Inside a drone's round body, lowered through a 294 mm bore, one shelf carries about half a kilogram of electronics on four M5 pillars at x = ±95, y = ±55 from the centre. Hole patterns, each given as middle and size, are: flight controller (0, 0), on four 10 mm gel dampers at 30 × 50; main switch (68, -18), 30 × 40; radio (0, -76), 60 × 40; computer (-59, 0), 50 × 68; receiver (66, 36), 24 × 26; and a converter board (0, 80), 86 × 64, on pressed M3 standoffs with 4.2 mm shanks. The middle four are screwed from below with M3, cables pass in 13 mm grommets at (35, -6), (35, 18) and (0, 38), warm units need air underneath, and only 60 shelves are made a year.

Everything here is holes in one plane, and 60 a year pay for no tool, so the deck is a flat laser-cut sheet. 5052 at 2 mm carries half a kilogram over the pillars and suits the grommets' grooves.

The outline follows what it holds: a disc of 196 mm, a lobe 98 mm wide and 223 mm long for radio and converter, and four arms of 22 mm out to the pillars. Its farthest corner stays some 20 mm inside the bore, which leaves room for cables along the wall.

Windows under radio, computer and converter let air reach their undersides, and stay inside each screw pattern. A fourth window, 36 × 32 mm, lies between the controller's dampers and leaves their glued faces whole. Screw holes have normal clearance, 3.4 and 5.5 mm; the standoffs' holes are cut to 4.2 mm for their press. The outer two, at (±43, 112), set the lobe's size: makers of such standoffs ask for 6 mm from a hole's centre to the edge, and a lobe of 96 × 222 mm would leave 5 mm at its side and end, so the press could bulge the edge and weaken their hold. At 98 × 223 mm, with its middle at y = 6.5, the lobe gives 6 mm all round and still leaves 21 mm to the bore.

CAD program (build123d, mm):

```python
"""Deck."""

import math
from build123d import *

CLEAR = {3: 3.4, 4: 4.5, 5: 5.5, 6: 6.6}  # ISO 273 medium
BOARD_T = 1.6
PILLARS = [(x, y) for x in (-95, 95) for y in (-55, 55)]
POWER_PLUS = (35, -6)
POWER_MINUS = (35, 18)
SHEET_T = 2
DECK_R, DECK_LOBE, DECK_LOBE_Y, DECK_WINDOW = 98, (98, 223), 6.5, (36, 32)  # the lobe leaves 6 round the outer standoffs' centres
UNITS = {  # middle, size, screw pattern
    "controller": ((0, 0), (44, 64, 18), (30, 50)),
    "switch": ((68, -18), (44, 52, 22), (30, 40)),
    "radio": ((0, -76), (70, 50, 18), (60, 40)),
    "computer": ((-59, 0), (60, 78, 24), (50, 68)),
    "receiver": ((66, 36), (34, 36, 12), (24, 26)),
    "converter": ((0, 80), (94, 72, BOARD_T), (86, 64)),
    "fuse": ((112, 0), (26, 90, 26), (0, 70)),
    "barrier": ((-104, 0), (36, 92, BOARD_T), (28, 84))}
HIGH = (Align.CENTER, Align.CENTER, Align.MAX)


def pattern(unit, placed=True):
    """The screw holes of a unit, on its sheet or about its own middle."""
    middle, _, (along, across) = UNITS[unit]
    x, y = middle if placed else (0, 0)
    return sorted({(x + i * along / 2, y + j * across / 2) for i in (-1, 1) for j in (-1, 1)})


def top(z):
    return Plane.XY.offset(z)


def drilled(face, spots, d, depth):
    with Locations(face), Locations(*spots):
        Cylinder(d / 2, depth, align=HIGH, mode=Mode.SUBTRACT)


SCREWED_UNITS = ("switch", "radio", "computer", "receiver")
STANDOFF_D = 4.2
DECK_WAYS, GROMMET_D = [POWER_PLUS, POWER_MINUS, (0, 38)], 13

with BuildPart() as deck:
    with BuildSketch() as plan:
        Circle(DECK_R)
        with Locations((0, DECK_LOBE_Y)):
            RectangleRounded(*DECK_LOBE, 6)
        for x, y in PILLARS[:2]:
            SlotCenterToCenter(2 * math.hypot(x, y), 22, rotation=math.degrees(math.atan2(y, x)))
        for unit in ("radio", "computer", "converter"):  # air reaches the units' undersides
            middle, _, (along, across) = UNITS[unit]
            with Locations(middle):
                RectangleRounded(along - 10, across - 12, 6, mode=Mode.SUBTRACT)
        RectangleRounded(*DECK_WINDOW, 6, mode=Mode.SUBTRACT)
        with Locations(*DECK_WAYS):
            Circle(GROMMET_D / 2, mode=Mode.SUBTRACT)
    extrude(amount=SHEET_T)
    drilled(top(SHEET_T), PILLARS, CLEAR[5], SHEET_T)
    drilled(top(SHEET_T), [spot for unit in SCREWED_UNITS for spot in pattern(unit)], CLEAR[3], SHEET_T)
    drilled(top(SHEET_T), pattern("converter"), STANDOFF_D, SHEET_T)

result = deck.part
```
